This knob sets the temperature of a handheld, mains-powered rubber extruder: finger and thumb turn it on a thermostat that runs from 30 to 120 °C over 270 degrees clockwise. Measured from the control panel's top face on the spindle's axis, the 6 mm steel spindle, 4.6 mm across its flat, ends 15 mm up; round it lies a fixed ring, 44 mm inside and 4.5 mm high, with a 2 mm floor on which two 7.6 mm screw heads, 14 mm from the axis, reach 4.2 mm up. The setting is read in 5 K steps against a line on the ring, which at the 30 °C stop lies 10 degrees counterclockwise of the flat; the panel may reach 65 °C, rubber dust is about, nothing may stand more than 20.5 mm above the panel, and 1,000 are needed a year.

The thermostat spreads 90 K over 270 degrees, so a 5 K step is 15 degrees. The top therefore has 19 sunk marks 15 degrees apart, every third one longer, starting 10 degrees counterclockwise of the flat. With marks alone the user couldn't tell the 30 °C end from the 120 °C end, nor read a setting. So the figures 30, 60, 90 and 120, 3 mm high, are sunk 0.4 mm into the top at the inner ends of their long marks, 90 degrees apart and centred 8 mm from the axis. That leaves 1 mm between figure and mark. They run counterclockwise from 30 at the first mark, because the dial turns clockwise past a fixed line, and their tops point outward, toward that line. Each digit is made of straight bars 0.5 mm wide.

I mould it in PA6, which insulates, stands 65 °C and is tough enough for a hub that must flex. The 9 mm hub has a flatted bore 0.05 mm under the spindle's diameter, which only starts the fit. A 1 mm slit splits the hub over 7 mm, so a spring clip round it can close it on the spindle.

The bore is blind and rests on the spindle's end. That holds the rim 4 mm above the panel: 2 mm off the ring's floor, yet 0.5 mm below its top. At 40 mm diameter the rim clears the ring by about 2 mm all round. It is 36 mm inside, to turn round the screw heads. The skirt tapers inside and out, to leave the mould.

CAD program (FreeCAD, mm):

```python
"""Dial. Z = 0 is its rim, 4 mm above the panel's top face; Z points up, and the spindle's flat faces +Y."""

import FreeCAD as App
import Part
from FreeCAD import Vector

DIAL_D = 40
DIAL_H = 14
DIAL_TICKS = (7, 19)
DIAL_TURN = 270
STAT_SHAFT = 6
STAT_FLAT = 4.6
DIAL_HUB = 9
DIAL_HUB_Z = 3
DIAL_GRIP = 0.05
DIAL_SLIT = 1
WALL = 2.5
FIGURES = ("30", "60", "90", "120")
FIGURE_R = 8
FIGURE_H = 3
FIGURE_BAR = 0.5
FIGURE_DEEP = 0.4
# A digit's bars as (x, y, right, up) in steps of half its height, lettered clockwise from the top, with g in the middle
BARS = {"a": (0, 2, 1, 0), "b": (1, 1, 0, 1), "c": (1, 0, 0, 1), "d": (0, 0, 1, 0), "e": (0, 0, 0, 1), "f": (0, 1, 0, 1), "g": (0, 1, 1, 0)}
DIGITS = {"0": "abcdef", "1": "bc", "2": "abdeg", "3": "abcdg", "6": "acdefg", "9": "abcdfg"}


def turned(profile):
    """The half section through (diameter, z) corners, turned about Z."""
    points = [Vector(d / 2, 0, z) for d, z in profile]
    half = Part.Face(Part.makePolygon(points + points[:1]))
    return half.revolve(Vector(0, 0, 0), Vector(0, 0, 1), 360)


def figure(text):
    """A number to sink in the top, centred on +Y with its top outward."""
    step, bars = (FIGURE_H - FIGURE_BAR) / 2, []
    for place, digit in enumerate(text):
        for x, y, right, up in [BARS[name] for name in DIGITS[digit]]:
            corner = Vector((x + 2 * place) * step, y * step, DIAL_H - FIGURE_DEEP)
            bars.append(Part.makeBox(right * step + FIGURE_BAR, up * step + FIGURE_BAR, FIGURE_DEEP, corner))
    number = bars[0].multiFuse(bars[1:])
    middle = number.BoundBox.Center
    return number.translated(Vector(-middle.x, FIGURE_R - middle.y, 0))


dial = turned([(DIAL_D, 0), (DIAL_D - 1, DIAL_H - 2), (DIAL_D - 4, DIAL_H - 0.5), (DIAL_D - 12, DIAL_H), (0, DIAL_H), (0, DIAL_H - WALL), (DIAL_D - 6, DIAL_H - WALL - 0.5), (DIAL_D - 4, 0)])
hub = Part.makeCylinder(DIAL_HUB / 2, DIAL_H - 1 - DIAL_HUB_Z, Vector(0, 0, DIAL_HUB_Z))
dial = dial.fuse(hub).removeSplitter()

shaft = Part.makeCylinder((STAT_SHAFT - DIAL_GRIP) / 2, DIAL_H - 3)
flat = Part.makeBox(STAT_SHAFT, STAT_SHAFT, DIAL_H - 3, Vector(-STAT_SHAFT / 2, STAT_FLAT - STAT_SHAFT / 2, 0))
dial = dial.cut(shaft.cut(flat))

slit = Part.makeBox(2 * DIAL_HUB, DIAL_SLIT, DIAL_H - 4, Vector(-DIAL_HUB, -DIAL_SLIT / 2, 0))
dial = dial.cut(slit).removeSplitter()

marks = [Part.makeCylinder(1.5, 0.8, Vector(0, 0, DIAL_H - 0.8))]
for count, (length, width) in zip(DIAL_TICKS, ((7, 1.2), (3.5, 0.7))):
    tick = Part.makeBox(length, width, 0.8, Vector(DIAL_D / 2 - 2.5 - length, -width / 2, DIAL_H - 0.8))
    for i in range(count):
        angle = 100 + i * DIAL_TURN / (count - 1)
        marks.append(tick.rotated(Vector(0, 0, 0), Vector(0, 0, 1), angle))
for i, text in enumerate(FIGURES):  # from +Y it is 10 degrees to the first mark
    angle = 10 + i * DIAL_TURN / (len(FIGURES) - 1)
    marks += figure(text).rotated(Vector(0, 0, 0), Vector(0, 0, 1), angle).Solids
dial = dial.cut(marks[0].multiFuse(marks[1:]).removeSplitter())

result = dial.removeSplitter()
Part.show(result)
```
